- A folding handle on the dirt bin of a floor robot; a finger or two must fit through it.
- Datum: the hinge axis, which runs across the bin, 2.6 mm above its flat cover.
- The cover has two lugs, 29.4 to 33.4 mm either side of the middle. Two headed steel pins, 2 mm with a knurl under the head, go in from outside. They turn in the lugs and must be held by the handle.
- It folds down both ways, through 180°. The shut lid is 3.6 mm above the axis, and posts of the lid stand 41 mm away on one side and 42 mm on the other.
- Load: a full bin of 250 g, shaken out: 10 N.
- Needed: 100,000 a year.

Only 6.2 mm lies between cover and lid, so the handle is a flat bail, 4 mm thick. It reaches 32 mm from its axis, which leaves 28 × 68 mm inside for fingers and clears the lid's posts whichever way it lies.

Take the crossbar as a beam 72 mm long with 10 N in the middle: 180 N mm on a 4 × 4 section is 17 MPa. ABS bears that, and the rounded corners help.

The eyes are 4.8 mm across and sit just outside the lugs. Their holes are 1.98, so the knurled pins hold in the handle and turn in the cover.

Without support the bail would sag onto the cover by its free end. Two small feet on each face, 2.6 mm high from the middle plane, keep it level on either side. The handle is moulded flat, parted through its middle, with side pins for the eyes.

CAD program (OpenSCAD, mm):

```openscad
// Bin handle.
// A bail that lies flat on the cover; its origin is on its axis.

$fn = 96;

THIN = 2;
DRAFT = 0.6;
SIDES = [-1, 1];
PIN_TIGHT = 1.98;
BIN_TOP = 62;
BIN_SEAL_T = 3;
BIN_COVER_Z = BIN_TOP + 2 / 3 * BIN_SEAL_T;
HANDLE_Y = 36;
HANDLE_Z = 68.6;
HANDLE_R = 2.4;
KNUCKLE = 4;

reach = 32;
rest = HANDLE_Z - BIN_COVER_Z - THIN;
corner = 12;
foot_d = 2.6;

// A rounded rectangle about the corner centres of the bail
module outline(r) {
    hull()
        for (x = SIDES, y = SIDES)
            translate([x * (reach - corner), y * (HANDLE_Y + KNUCKLE / 2 - corner)])
                circle(r);
}

module bow() {
    linear_extrude(4, center = true)
        intersection() {
            difference() {
                outline(corner);
                outline(corner - KNUCKLE);
            }
            translate([-reach, -60])
                square([reach, 120]);
        }
}

module knuckles() {
    for (side = SIDES)
        translate([0, side * HANDLE_Y, 0])
            rotate([90, 0, 0])
                cylinder(h = KNUCKLE, r = HANDLE_R, center = true);
}

module foot() {
    cylinder(h = rest, r1 = foot_d / 2, r2 = foot_d / 2 - rest * tan(DRAFT));
}

module bin_handle() {
    difference() {
        union() {
            bow();
            knuckles();
            // feet, on which it lies either way
            for (y = [-16, 16])
                translate([KNUCKLE / 2 - reach, y, 0]) {
                    foot();
                    mirror([0, 0, 1]) foot();
                }
        }
        rotate([90, 0, 0])
            cylinder(h = 120, d = PIN_TIGHT, center = true);
    }
}

bin_handle();
```
